This part hooks the right end of a removable server bezel into the server's ear and is the loose hinge about which the bezel swings out by 8°.

Datum: the ear's inner face (x = 0, positive into the ear), mid-height (y = 0) and the chassis front (z = 0, positive toward the aisle). The ear has a pocket for a tongue 15 mm wide, from z 0 to 3, 5 mm deep. At least 2.5 mm must stay engaged, with 0.3 mm of end play.

The bezel's cast bar is hollow here: 38.2 mm between its flanges at z 13, its face's inside at z 20. Two 5 mm bosses for M2.5 screws end at (−7.3, ±11, 13). The lower flange has a window, 3.6 × 2.5 mm, centred at x −11, z 12; use it to hold the part until it is screwed on. The part also rests on the chassis as a stop.

The tongue takes 50 N forward. 200,000 a year, in the server's inlet air.

The load is small and the tongue rubs in the ear, so I mould the part in PC-ABS, V0 grade because it sits in the air inlet.

The tongue is 15 mm wide, 3 mm thick and 4.3 mm long from an end wall that stands 0.3 mm off the ear. With 50 N at its tip, the root sees 50 × 4.3 / 22.5 = 10 MPa. Its back rises by 8° for the swing, and a 1 mm lead-in helps it into the pocket.

The end wall rests on the chassis. A 2 mm plate runs inward from it under the two bosses, and four 1.2 mm gussets tie plate and wall together; they are thinner than the plate, against sink marks.

A slot frees an arm in the plate's edge, 1.1 mm thick and 10 mm long, whose barb snaps into the window. Bending 0.7 mm over 8.2 mm strains it by 1.7%, once. The parting line steps down the end wall, so the mould needs no slides.

The part in CadQuery (millimetres):

```python
"""Hook insert. Here x = 0 is the end wall's outer face, 0.3 mm short of the ear's inner face; y and z are the brief's."""

from math import radians, tan
import cadquery as cq

RIM = 9.5
WALL = 1.8
DRAFT = 1
ROOT_R = 0.5
LUG_Y = 16
SWING = 8  # over the rack ears the backs of bar and tongue rise by this angle, so that the bezel swings out freely
SNAP_X = 201.5
SNAP_W = 3.6
SKIN, PLATE, PLAY, INSERT_W = 1.6, 2, 0.2, 37.8
CLEAR_D = 2.8
BOSS_Z = 13
EAR_X, REACH = 212.5, 4  # half the width between the ears; how far the tongue stands out from it
TONGUE_W, TONGUE_T, LEAD_IN = 15, 3, 1
END_PLAY = 0.3
HOOK_BACK_W, HOOK_L, HOOK_TOP = 36, 12.5, 19.3
HOOK_SCREWS = [(-7, -11), (-7, 11)]
GUSSET_Y, GUSSET_T = (-15.2, -5.5, 5.5, 15.2), 1.2
ARM_T, ARM_L, ARM_SLOT, BARB = 1.1, 10, 1.3, 0.7
HOOK_X, TONGUE_L = EAR_X - END_PLAY, REACH + END_PLAY  # the hook insert's end wall, and the tongue's length from it


def rise(run, angle):
    return run * tan(radians(angle))


under, half = BOSS_Z - PLATE, INSERT_W / 2

roots = (
    cq.Workplane("XY", origin=(0, 0, under))
    .pushPoints([(-HOOK_L / 2 - 1, y) for y in GUSSET_Y])
    .rect(HOOK_L, GUSSET_T)
    .extrude(-under, taper=DRAFT)
)

strip = (
    cq.Sketch()
    .push([((TONGUE_L - PLATE) / 2, 0)])
    .rect(TONGUE_L + PLATE, TONGUE_W)
    .reset()
    .vertices(">X")
    .fillet(LEAD_IN)
)
profile = [(-0.1, TONGUE_T), (-0.1, TONGUE_T + 1), (-1, TONGUE_T), (-1, 0), (0, 0), (TONGUE_L, rise(TONGUE_L, SWING)), (TONGUE_L, TONGUE_T - LEAD_IN), (TONGUE_L - LEAD_IN, TONGUE_T)]
side = (
    cq.Sketch()
    .polygon(profile + profile[:1])
    .vertices(cq.selectors.NearestToPointSelector((-0.1, TONGUE_T, 0)))
    .fillet(ROOT_R)
)
tongue = (
    cq.Workplane("XZ")
    .placeSketch(side)
    .extrude(TONGUE_W, both=True)
    .intersect(cq.Workplane("XY").placeSketch(strip).extrude(RIM, taper=DRAFT))
)

# gussets
gussets = (
    cq.Workplane("XZ")
    .polyline([(-WALL, 1), (-SKIN, under), (1 - HOOK_L, under)])
    .close()
    .extrude(half, both=True)
    .intersect(roots)
)

# end wall and screw plate
lean = rise(HOOK_TOP, DRAFT)
profile = [(-PLATE, BOSS_Z), (-HOOK_L, BOSS_Z), (-HOOK_L, under), (-PLATE, under), (-WALL, 0), (0, 0), (-lean, HOOK_TOP), (-WALL, HOOK_TOP)]
section = (
    cq.Sketch()
    .polygon(profile + profile[:1])
    .vertices(cq.selectors.BoxSelector((-PLATE - 0.1, under - 0.1, -1), (-PLATE + 0.1, BOSS_Z + 0.1, 1)))
    .fillet(ROOT_R)
)
wall = cq.Workplane("XZ").placeSketch(section).extrude(half, both=True)

side = [(HOOK_BACK_W / 2, 0), (half, under), (half, BOSS_Z), (LUG_Y + 0.5, HOOK_TOP)]
outline = (
    cq.Workplane("YZ")
    .polyline(side + [(-y, z) for y, z in side[::-1]])
    .close()
    .extrude(HOOK_L, both=True)
)

# barb for the flange's window
tip = -half - PLAY - BARB
barb = (
    cq.Workplane("YZ", origin=(SNAP_X - HOOK_X, 0, 0))
    .polyline([(tip, under), (-half, under), (-half, BOSS_Z), (tip, under + 0.5)])
    .close()
    .extrude(SNAP_W / 2 - 0.3, both=True)
)

slot = (
    cq.Workplane("XY", origin=(0, 0, under))
    .center(-HOOK_L, ARM_T + ARM_SLOT / 2 - half)
    .slot2D(2 * ARM_L, ARM_SLOT)
    .extrude(PLATE)
)
screws = (
    cq.Workplane("XY", origin=(0, 0, under))
    .pushPoints(HOOK_SCREWS)
    .circle(CLEAR_D / 2)
    .extrude(PLATE)
)

result = (
    gussets.union(wall)
    .intersect(outline)
    .union(tongue)
    .union(barb)
    .cut(slot)
    .cut(screws)
)
```
